Bank mowers hit stones. Their knives hang on pivots so that they can fold back, and they are replaced often. Design one such knife.

- Pivot: 125 mm from the spindle, on a fixed bush 22 mm in diameter. The bush leaves 4.5 mm between its 35 mm flange and the bar above.
- Speed: 3,300 rpm, always in one direction.
- Reach: at least 205 mm from the spindle. A neighbouring cutter of the same size turns 424 mm away, and the circles mustn't touch.
- It must swing freely, dirt included.
- The owner pays for spares and wants long use from each.
- Grass, brambles, sand; 1,200 a year, plus spares.

Long use from each knife leads to two cutting edges. The blade is symmetrical about its length, 50 mm wide, with a 50 mm edge on each side. When one is blunt, the knife is turned over. The fresh edge then cuts 3.6 mm higher, which the height setting can take up.

It reaches 80 mm from the pivot. With the knife straight out, the outer corners run at 206.5 mm, leaving 11 mm to the neighbour. As it folds back, one corner first swings out to 125 + 83.8 = 208.8 mm. If knives on both cutters do so at once, 6 mm remain, and the circles still don't touch. Plate of 4 mm leaves 0.5 mm of play on the bush, and the hole is 22.3 mm.

The knife weighs about 0.11 kg with its mass centred near 165 mm, so it pulls 0.11 × 0.165 × 346² = 2.2 kN. Beside the hole are two strips 6.1 × 4 mm, stressed to 45 MPa. The margin is for stones.

Wear steel of 450 HB comes hard, so laser cutting and grinding finish it without heat treatment. The bevels are 25 degrees, leaving a 0.4 mm land, as a feather edge would chip.

The part in CadQuery (millimetres):

```python
"""Knife."""

from math import radians, tan
import cadquery as cq

SIDES = (-1, 1)  # left, right
CUTTER_D, KNIFE_PIVOT_R, KNIFE_W, KNIFE_T, KNIFE_BEVEL, KNIFE_EDGE = 410, 125, 50, 4, 25, 50
KNIFE_REACH = CUTTER_D / 2 - KNIFE_PIVOT_R
KNIFE_BUSH_D = 22
KNIFE_LAND = 0.4


def make_knife():
    """Bevelled on both sides, so that it can be used twice. The origin is its pivot."""
    run = (KNIFE_T - KNIFE_LAND) / tan(radians(KNIFE_BEVEL))
    knife = (
        cq.Workplane("XY")
        .moveTo(0, run - KNIFE_W / 2)
        .lineTo(KNIFE_REACH - KNIFE_EDGE, -KNIFE_W / 2)
        .lineTo(KNIFE_REACH, -KNIFE_W / 2)
        .lineTo(KNIFE_REACH, KNIFE_W / 2)
        .lineTo(KNIFE_REACH - KNIFE_EDGE, KNIFE_W / 2)
        .lineTo(0, KNIFE_W / 2 - run)
        .threePointArc((run - KNIFE_W / 2, 0), (0, run - KNIFE_W / 2))
        .close()
        .moveTo(0, 0)
        .circle(KNIFE_BUSH_D / 2 + 0.15)
        .extrude(KNIFE_T)
    )
    for s in SIDES:
        bevel = (
            cq.Workplane("YZ")
            .polyline([(s * KNIFE_W / 2, KNIFE_LAND), (s * KNIFE_W / 2, KNIFE_T), (s * (KNIFE_W / 2 - run), KNIFE_T)])
            .close()
            .extrude(KNIFE_REACH)
        )
        knife = knife.cut(bevel)
    return knife


result = make_knife()
```
